Gearboxes are shipped with an open hollow shaft, and dirt or rust in the bore spoils the fit of the customer's shaft. Each end needs a closure that stays in during transport and that a fitter removes by hand, without tools.

Requirements:
- Bore 28.02 mm, with an edge chamfer of 0.5 mm and a keyway 8 mm wide reaching 17.3 mm from the axis.
- The shaft's flat end face is 48 mm across. Around it, a seal lies 2 mm lower, out to a diameter of 72 mm.
- Nothing may scratch the bore or touch the seal.
- It may stand out by 5 mm at most, because of the carton.
- Used once, then thrown away or recycled.
- 40,000 a year.

A throwaway part in these numbers should be one cheap moulding, and LDPE is soft enough to leave the bore unmarked.

A 46.5 mm disc, 1.2 mm thick, covers bore and keyway together and stays on the shaft's end face. Behind it an 8 mm skirt enters the bore with 0.1 mm of play all round, narrowing toward its end so that it finds the hole.

The grip comes from twelve small ribs on the skirt, standing 0.3 mm over the bore on diameter. One or two fall in the keyway; the rest crush a little as the cap goes in, which takes up tolerance that a plain plug could not.

A 5 mm wide tab runs out to 30 mm from the axis. There it hangs over the sunken seal, so a fingernail finds 2 mm of room beneath it. The walls stay between 0.8 and 1.4 mm, so they cool evenly.

The model, in CadQuery:

```python
"""Bore cap."""

from math import radians, tan
import cadquery as cq

BORE = 28.02
CAP_D = 46.5
CAP_T = 1.2
TAB_W = 5
TAB_END = 30
CAP_SKIRT, CAP_TIGHT, CAP_RIBS, CAP_RIB_D = 8, 0.3, 12, 1


def turned(points):
    """Revolves an outline of (radius, height) about the Z axis."""
    return cq.Workplane("XZ").polyline(points).close().revolve(360, (0, 0), (0, 1))


r = BORE / 2 - 0.1

cap = cq.Workplane("XY").circle(CAP_D / 2).extrude(CAP_T)
tab = (
    cq.Workplane("XY")
    .pushPoints([(CAP_D / 2, 0)])
    .slot2D(2 * (TAB_END - CAP_D / 2), TAB_W)
    .extrude(CAP_T)
)
skirt = turned([(r, 0), (r - 0.1, -5), (r - 0.4, -CAP_SKIRT), (r - 1.2, -CAP_SKIRT), (r - 1.35, 0)])

# crush ribs
rib = turned([
    (0, 0),
    (CAP_RIB_D / 2, 0),
    (CAP_RIB_D / 2, -3),
    (CAP_RIB_D / 2 - 2 * tan(radians(9)), -5),
    (0, -5),
]).val()
ribs = (
    cq.Workplane("XY")
    .polarArray((BORE + CAP_TIGHT - CAP_RIB_D) / 2, 0, 360, CAP_RIBS)
    .eachpoint(lambda loc: rib.moved(loc))
)

result = cap.union(tab).union(skirt).union(ribs)
```
